The waist of a display figure bows 20° forward and 5° back. Please close the gap between the rigid band below and the chest shell above, so that a visitor's finger there isn't trapped. 60 a year, indoors.

Heights are from the bending axis, depths from the same axis. The band's upper rim is 1 mm up: an oval 202 mm wide, from 93 ahead to 47 behind, with a 2.5 mm wall that leans inward. Your part is held there and doesn't bow. The chest's hem is about 52 mm up, arched to 83 in the middle of the front, 216 mm wide, from 112 ahead to 60 behind. In a full bow its front comes down by some 40 mm.

The chest's inner frame passes through the middle. At 92 mm up it is at most 102 wide, and over the whole movement it sweeps from 61 ahead to 34 behind. Your part goes on from above, over that frame's widest place, 243 x 52 mm. It must come off again without tools.

The hem has to travel where a finger may be, so the part itself must give way. I make it of silicone, Shore A 50, with 2.5 mm walls: firm enough to stand by itself, soft enough to fold under the hem.

It has two flounces, one above the other. The lower hangs outside the band and hides the joint; the upper reaches up inside the chest.

A 2 mm ledge lies on the band's rim. Below it a lip, 2.5 thick and 7 deep, hooks inside the leaning wall. In four places, 66 mm to either side at front and back, the lower flounce's hem waves up and leaves the lip only 4 deep. It snaps in and pulls out by hand.

The opening at the top reaches from about 87 ahead to 40 behind. It is 108 mm wide at the back and wider in front, so it clears the frame by some 25 mm in a full bow and by 6 leaning back. Its edge is shorter than the girth of the frame's widest place and has to stretch over it, which silicone does and a printed band would not.

It is pressed between two mould halves over a plug, and peeled off the plug.

CAD program (CadQuery, mm):

```python
"""Waist gaiter. The bending axis lies at y = 0, z = 1200, along x; the front is toward -y."""

import math
import cadquery as cq

WALL = 2.5  # of the gaiter, and of the rigid band below
BANDS = {
    "lower": ((1140, 0, 125, -107, 64, 2.7, 0), (1146, 0, 125, -107, 64, 2.7, 0), (1156, 0, 119, -103, 60, 2.7, 0), (1180, 0, 110, -98, 54, 2.6, 0), (1201, 0, 101, -93, 47, 2.6, 0)),
    "middle": ((1150, 0, 121, -109, 63, 2.6, 0), (1186, 0, 119, -108, 62, 2.6, 0), (1194, 0, 114, -104, 58, 2.6, 0), (1212, 0, 105, -99, 52, 2.6, 0), (1246, 0, 93, -92, 38, 2.6, 0)),
    "upper": ((1204, 0, 110, -106, 57, 2.6, 0), (1232, 0, 108, -104, 55, 2.6, 0), (1240, 0, 103, -100, 51, 2.6, 0), (1256, 0, 97, -98, 44, 2.6, 0), (1272, 0, 88, -96, 16, 2.6, 0), (1292, 0, 70, -90, -20, 2.6, 0)),
}
HEMS = {  # height of the hem, and its wave as (x, rise)
    "middle": (1183, ((0, -13), (16, -11), (66, 14), (100, 4), (130, 0))),
    "upper": (1229, ((0, -10), (14, -8), (60, 10), (92, 3), (130, 0))),
}
HEM_BEADS = {name: (level + 3, 2.8, 1.4) for name, (level, _) in HEMS.items()}  # z, half width and rise; each runs all round a body
BAND_RIM_Z, GAITER_LIP, GAITER_MOUTH = BANDS["lower"][-1][0], 7, ((-54, 54), (-68, 40))


def count_up_to(values, limit):
    """How many of the values don't exceed the limit."""
    return sum(value <= limit for value in values)


def blend(rows, at):
    """The row at a value of the first column, on curves through all rows that never overshoot them."""
    at = min(max(at, rows[0][0]), rows[-1][0])
    k = min(count_up_to([r[0] for r in rows], at), len(rows) - 1) - 1
    step = rows[k + 1][0] - rows[k][0]
    t = (at - rows[k][0]) / step

    def slope(i, column):
        p, q = ((rows[j + 1][column] - rows[j][column]) / (rows[j + 1][0] - rows[j][0]) for j in (max(i - 1, 0), min(i, len(rows) - 2)))
        return 2 * p * q / (p + q) if p * q > 0 else 0

    return [(1 + 2 * t) * (1 - t) ** 2 * rows[k][c] + t * t * (3 - 2 * t) * rows[k + 1][c] + step * t * (1 - t) * ((1 - t) * slope(k, c) - t * slope(k + 1, c)) for c in range(1, len(rows[0]))]


def bell(distance, width):
    return math.exp(-((distance / width) ** 2))


def ramp(value, start, end):
    t = min(max((value - start) / (end - start), 0), 1)
    return t * t * (3 - 2 * t)


def section(rows, z, count, bead=None):
    """Points round the section at z, from the middle of the back."""
    centre, half, front, back, power, egg = blend(rows, z)
    if bead:
        bead_z, half_width, rise = bead
        swell = rise * bell(z - bead_z, half_width)
        half, front, back = half + swell, front - swell, back + swell
    points = []
    for k in range(count):
        turn = 2 * math.pi * k / count
        reach = (abs(math.sin(turn)) ** power + abs(math.cos(turn)) ** power) ** (-1 / power)
        u, v = -reach * math.sin(turn), reach * math.cos(turn)
        points.append((centre + half * u * (1 - egg * v), (front + back) / 2 + v * (back - front) / 2, z))
    return points


def levels(rows, step):
    """Heights that lie a step apart along the surface; the step may depend on the height."""
    fine = [rows[0][0] + (rows[-1][0] - rows[0][0]) * k / 600 for k in range(601)]
    sizes, run = [blend(rows, z)[1:4] for z in fine], [0]
    for k in range(600):
        rise = math.hypot(fine[k + 1] - fine[k], 0.7 * max(abs(b - a) for a, b in zip(sizes[k], sizes[k + 1])))
        run.append(run[-1] + rise / (step(fine[k]) if callable(step) else step))
    count = round(run[-1])
    marks = [(count_up_to(run, s := run[-1] * k / count) - 1, s) for k in range(count)]
    return [fine[i] + (fine[i + 1] - fine[i]) * (s - run[i]) / (run[i + 1] - run[i]) for i, s in marks] + [fine[-1]]


def body(rows, inset=0.0, sculpt=None, step=14, count=24, bead=None):
    """A smooth solid through rows of (z, middle x, half width, front y, back y, fullness, widening toward the front).
    sculpt moves each point of it. With an inset it is the room inside, which runs out past both ends."""
    spacing = step
    if bead:
        bead_z, half_width, _ = bead
        spacing = lambda z: min(step, half_width / 3 + abs(z - bead_z) / 3)
    rings = [[cq.Vector(*(sculpt(*p) if sculpt else p)) for p in section(rows, z, count, bead)] for z in levels(rows, spacing)]
    if inset:
        moved = []
        for i, ring in enumerate(rings):
            below, above = rings[max(i - 1, 0)], rings[min(i + 1, len(rings) - 1)]
            moved.append([p - (ring[(k + 1) % count] - ring[k - 1]).cross(above[k] - below[k]).normalized() * inset for k, p in enumerate(ring)])
        for end, z in ((0, rows[0][0] - inset), (-1, rows[-1][0] + inset)):  # the ends stay flat
            moved[end] = [cq.Vector(p.x, p.y, z) for p in moved[end]]
        rings = moved
    wires = [cq.Wire.assembleEdges([cq.Edge.makeSpline(ring, periodic=True, parameters=list(range(count + 1)))]) for ring in rings]
    return cq.Workplane(obj=cq.Solid.makeLoft(wires))


def hem_rise(name, x):
    return blend(HEMS[name][1], abs(x))[0]


def under_hem(name):
    """All that lies under a wavy hem."""
    level = HEMS[name][0]
    return (
        cq.Workplane("XZ", origin=(0, 200, 0))
        .spline([(x, level + hem_rise(name, x)) for x in range(-135, 136, 10)])
        .lineTo(135, level - 90)
        .lineTo(-135, level - 90)
        .close()
        .extrude(400)
    )


def band_body(name, inset=0.0):
    rows = BANDS[name]

    def wavy(x, y, z):
        level = HEMS[name][0]
        return x, y, z + hem_rise(name, x) * ramp(z, rows[0][0], level) * ramp(z, rows[-1][0], level + 8)

    return body(rows, inset, sculpt=wavy, step=6, count=40, bead=None if inset else HEM_BEADS[name])


def gaiter_outside():
    """Both flounces, with the mouth for the chest's frame and the vents under the chest's arch."""
    (left, right), (front, back) = GAITER_MOUTH
    mouth = (
        cq.Workplane(origin=(left, front, 1250))
        .box(right - left, back - front, 50, centered=False)
        .edges("|Z")
        .fillet(10)
    )
    length, lean = math.hypot(3, 10) + 3, math.degrees(math.atan2(10, 3))
    vents = (
        cq.Workplane("XZ", origin=(0, -80, 0))
        .pushPoints([(x, 1270) for x in (-18, -6, 6, 18)])
        .circle(2.5 / 2)
        .pushPoints([(-36.5, 1265)])
        .slot2D(length, 3, lean)
        .pushPoints([(36.5, 1265)])
        .slot2D(length, 3, -lean)
        .extrude(40)
    )
    middle, upper = (band_body(name).cut(under_hem(name)) for name in ("middle", "upper"))
    return middle.union(upper).cut(mouth).cut(vents)


def within_rim(span, inset):
    """The lower band's outline between two heights, drawn in all round."""
    rows = []
    for z in span:
        centre, half, front, back, *form = blend(BANDS["lower"], z)
        rows.append((z, centre, half - inset, front + inset, back - inset, *form))
    return body(rows, step=span[1] - span[0])


def gaiter_room():
    """The room inside. A ledge lies on the lower band's rim, and its lip hooks under that band's leaning wall."""
    ledge, lip, inside = (BAND_RIM_Z, BAND_RIM_Z + 2), (BAND_RIM_Z - GAITER_LIP, BAND_RIM_Z), WALL + 0.3
    plate = cq.Workplane(origin=(0, 0, ledge[0])).box(4000, 4000, ledge[1] - ledge[0], centered=(True, True, False))
    return (
        band_body("middle", WALL)
        .union(band_body("upper", WALL).cut(under_hem("upper").translate((0, 0, WALL))))
        .cut(plate.cut(within_rim(ledge, inside + WALL + 1)))
        .cut(within_rim(lip, inside).cut(within_rim(lip, inside + WALL)))
    )


result = gaiter_outside().cut(gaiter_room())
```
